The last bending link of a robot arm houses the motor that turns the tool. Datum: where bend axis (y) and tool axis (x) cross.

- Bend drive: a turning face, 62 mm across, at y = −47, with eight M4 threads on 46 mm. Its screws can only come from the opposite side. Round it the drive's fixed housing, 74 mm across, ends at y = −50.5.
- Opposite: a hollow journal with a 56 mm spigot and a 73 mm flange that seats at y = 49.7, held by four M4 screws on 65 mm, at 45° to the tool axis. The motor's leads leave through it.
- Front: the tool unit seats at x = 70, with an 82 mm spigot and eight screws on 107 mm, at 18° and 42° either side of vertical. Its 60 mm square motor reaches back to x = −68.
- Drive's side, toward the front: two index plates, which show the bend's zero, lie on a flat at y = −47, each held by an M3 screw at x = 62, z = ±27. Two ears have M5 threads, closed by screws, at x = 48, y = −44, z = ±46.

The fork's cheeks stand at y = ±52, and its rear wall at x = −91. The link swings ±120°. Peaks are 107 N m about the bend axis and 195 N m across it. Keep it light, and sealed to IP65. 300 a year.

A closed shell round a motor, light and made 300 times a year, means sand-cast A356. It has one core, is parted on y = 0, and is milled from three sides.

The barrel is 94 mm across with 6 mm walls, and ends at x = −82, ahead of the fork's wall. Toward the front it widens to 120 mm above and below, where the tool unit's screws are, and stays 94 mm wide between the cheeks.

Two bosses, 90 mm across, reach y = ±49.7 and clear the cheeks by 2.3 mm. The drive's housing stands out of its cheek, and there the gap is 0.8 mm. On the drive's side a recess 2.7 mm deep centres the turning face.

The 56 mm port opposite is bored right across, down to the inside of the drive's boss. One cut makes the journal's seat and the face for the drive's screw heads, and the driver later reaches them by the same way. The screws clamp 9.5 mm of metal.

CAD program (CadQuery, mm):

```python
"""Wrist body."""

import math
import cadquery as cq

DRAFT = 1.2
STOCK = 3
LEAD = 0.5
SLOPE = math.tan(math.radians(DRAFT))
PITCH = {3: 0.5, 4: 0.7, 5: 0.8, 6: 1, 8: 1.25, 10: 1.5, 12: 1.5, 16: 1.5, 32: 1.5}  # M12, M16 and M32 are fine threads, not used here
CLEAR = {3: 3.4, 4: 4.5, 5: 5.5, 6: 6.6, 8: 9, 10: 11}


class BEND_GEAR:
    """strain wave reducer, hollow unit 20, high-torque type with output pilot, 100 to 1, 52 N m, bore 21"""

    flange = 8
    face = 21
    shaft = 26
    out = 62
    out_pcd = 46
    out_count = 8
    out_screw = 4


WRIST_RECESS = 2.7
CHEEK_SEAT = 60
WRIST_R, WRIST_ROOM, WRIST_BACK, WRIST_FRONT, WRIST_FLAT = 47, 41, -81, 70, 47
WRIST_SEAT = CHEEK_SEAT - BEND_GEAR.face + BEND_GEAR.flange
WRIST_SIDE, WRIST_BOSS_R, WRIST_PORT, WRIST_PAD = WRIST_SEAT + WRIST_RECESS, 45, 56, 37.5
EAR_AT, EAR_R, EAR_Y = (48, 46), 7, 44
INDEX_AT = (62, 18)
INDEX_SCREW = 9
TRUNNION_PCD = 65
HOUSING_R = 60
HOUSING_PCD = 107
HOUSING_ANGLES = [a + s * b for a in (0, 180) for b in (18, 42) for s in (1, -1)]


def polar(r, angle):
    return r * math.cos(math.radians(angle)), r * math.sin(math.radians(angle))


HOUSING_POINTS = [polar(HOUSING_PCD / 2, 90 + a) for a in HOUSING_ANGLES]
INDEX_POINTS = [(INDEX_AT[0], s * (INDEX_AT[1] + INDEX_SCREW)) for s in (1, -1)]
EARS = [(EAR_AT[0], s * EAR_AT[1]) for s in (1, -1)]


def outline(points):
    """A flat face; a third number rounds that corner."""
    sketch = cq.Sketch().polygon([p[:2] for p in points] + [points[0][:2]])
    for x, y, r in (p for p in points if len(p) > 2):
        sketch = sketch.reset().vertices(cq.selectors.NearestToPointSelector((x, y, 0))).fillet(r)
    return sketch.reset()


def turned(points):
    """A body turned about the x axis from points (x, radius)."""
    return cq.Workplane("XY").placeSketch(outline(points)).revolve(360, (0, 0, 0), (1, 0, 0))


def cast_peg(x, z, side, r, height):
    """A boss with its draft, from the parting plane to y = side * height, r at its top."""
    return cq.Workplane(obj=cq.Solid.makeCone(r + height * SLOPE, r, height, cq.Vector(x, 0, z), cq.Vector(0, side, 0)))


def tapped(body, places, d, depth):
    """A thread; its core hole runs three pitches further."""
    core = round(d - PITCH[d] + 0.01, 1)
    body = body.cut(places.circle(d / 2).extrude(-depth))
    return body.cut(places.circle(core / 2).extrude(-(depth + 3 * PITCH[d])))


# Casting, parted on the plane y = 0
wrist = turned([
    (WRIST_BACK - 1, 0), (WRIST_FRONT, 0), (WRIST_FRONT, HOUSING_R), (56, HOUSING_R, 4),
    (42, WRIST_R, 10), (WRIST_BACK + 28, WRIST_R, 25), (WRIST_BACK, 34, 8),
])
wrist = wrist.intersect(cq.Workplane("XY").box(400, 2 * (WRIST_FLAT + 2), 400))
for s in (1, -1):
    wrist = wrist.cut(
        cq.Workplane("XY", origin=(WRIST_BOSS_R + 4, s * (WRIST_FLAT + 5), 0)).box(40, 10, 140, centered=(False, True, True))
    )
for s in (1, -1):
    wrist = wrist.union(cast_peg(0, 0, s, WRIST_BOSS_R + 2 * SLOPE, WRIST_SIDE))
    for x, z in EARS:
        wrist = wrist.union(cast_peg(x, z, s, EAR_R, EAR_Y + 1.6))

# Room of the flange motor
room = turned([
    (WRIST_BACK + 6, 0), (WRIST_FRONT + 1, 0), (WRIST_FRONT + 1, WRIST_ROOM + LEAD + 1), (WRIST_FRONT - LEAD, WRIST_ROOM),
    (WRIST_BACK + 30, WRIST_ROOM, 20), (WRIST_BACK + 6, 30, 4),
])
pad = cq.Workplane("XZ", origin=(0, -WRIST_PAD + 2, 0)).circle(BEND_GEAR.out / 2 + 3).extrude(10)
wrist = wrist.cut(room.cut(pad))

front = cq.Workplane("YZ", origin=(WRIST_FRONT, 0, 0))
drive = cq.Workplane("XZ", origin=(0, -WRIST_SIDE, 0))
port = cq.Workplane("ZX", origin=(0, WRIST_SIDE, 0))

wrist = tapped(wrist, front.pushPoints(HOUSING_POINTS), 4, 9.5)

wrist = wrist.cut(drive.circle(BEND_GEAR.out / 2).extrude(-WRIST_RECESS))
wrist = wrist.cut(drive.circle(BEND_GEAR.shaft / 2 + 2).extrude(-(WRIST_RECESS + 2.5)))
wrist = wrist.cut(
    drive.polarArray(BEND_GEAR.out_pcd / 2, 0, 360, BEND_GEAR.out_count)
    .circle(CLEAR[BEND_GEAR.out_screw] / 2)
    .extrude(-(WRIST_SIDE - WRIST_PAD))
)

wrist = wrist.cut(port.circle(WRIST_PORT / 2).extrude(-(WRIST_SIDE + WRIST_PAD)))
wrist = wrist.cut(cq.Workplane(obj=cq.Solid.makeCone(
    WRIST_PORT / 2, WRIST_PORT / 2 + LEAD, LEAD, cq.Vector(0, WRIST_SIDE - LEAD, 0), cq.Vector(0, 1, 0)
)))
wrist = tapped(wrist, port.polarArray(TRUNNION_PCD / 2, 45, 360, 4), 4, 8.5)

wrist = tapped(wrist, cq.Workplane("XZ", origin=(0, -WRIST_FLAT, 0)).pushPoints(INDEX_POINTS), 3, 5.5)

ears = cq.Workplane("XZ", origin=(0, -EAR_Y, 0)).pushPoints(EARS)
wrist = wrist.cut(ears.circle(5).extrude(STOCK))
wrist = tapped(wrist, ears, 5, 9.5)

result = wrist
```
